- Holds a foam winglet against the tip of a drone's wing.
- Datum: midway between two M3 screws, 70 mm apart fore and aft, on the chord line.
- Each screw passes through a hard spacer, 6 mm across, whose end stands 6 mm outside the wing's tip. The spacers run in 6.2 mm holes in the foam.
- The winglet's outer face has a flat recess for the plate, 90.4 × 19.4 mm with 4 mm corners, centred 4.5 mm above the screws. Its floor is level with the spacers' ends.
- Screw heads are 5.7 mm across.
- The winglet rises about 107 mm above the chord line and reaches only some 14 mm below it.
- Side load: 7 N in or out, about 50 mm above the screws, plus brushes with grass at landing.
- Outdoors, in sun and rain.
- 600 a year.

The screw heads are smaller than the holes in the foam, so without a plate the winglet would pull off over them. The plate must also spread the side load over soft material. At 90 × 19 mm it bears on about 1,640 mm² of foam.

It sits 4.5 mm above the screw line, reaching 14 mm up and 5 mm down. When air pushes the winglet outward, its top tries to lean away from the wing, and the longer upper part gives the plate more lever against that.

Laser-cut ABS sheet, 1.5 mm thick, is enough, because the screws clamp it onto the hard spacers and can't crush the foam. It doesn't rot or rust, but plain ABS turns brittle in sunlight, so the sheet must be bought with a weatherproof ASA cap on one side, and that side faces outward. Corners have a 4 mm radius, so they don't cut into the foam, and 3.4 mm holes let both M3 screws find their threads.

CAD program (OpenSCAD, mm):

```openscad
// Winglet plate. It spreads the winglet's load over the foam; the screws clamp it onto two spacers.
// Drawn lying flat: x runs fore and aft, y up, and z outward from the spacers' ends

$fn = 96;

CLEAR_3 = 3.4;
WINGLET_SCREWS = [790, 860];
PAD_L = 90;
PAD_H = 19;
PAD_Z = 4.5;
PAD_T = 1.5;
PAD_R = 4;

module rounded_rectangle(length, height, r) {
    offset(r = r)
        square([length - 2 * r, height - 2 * r], center = true);
}

module plate() {
    pitch = WINGLET_SCREWS[1] - WINGLET_SCREWS[0];
    linear_extrude(height = PAD_T)
        difference() {
            translate([0, PAD_Z])
                rounded_rectangle(PAD_L, PAD_H, PAD_R);
            for (x = [-pitch / 2, pitch / 2])
                translate([x, 0])
                    circle(d = CLEAR_3);
        }
}

plate();
```
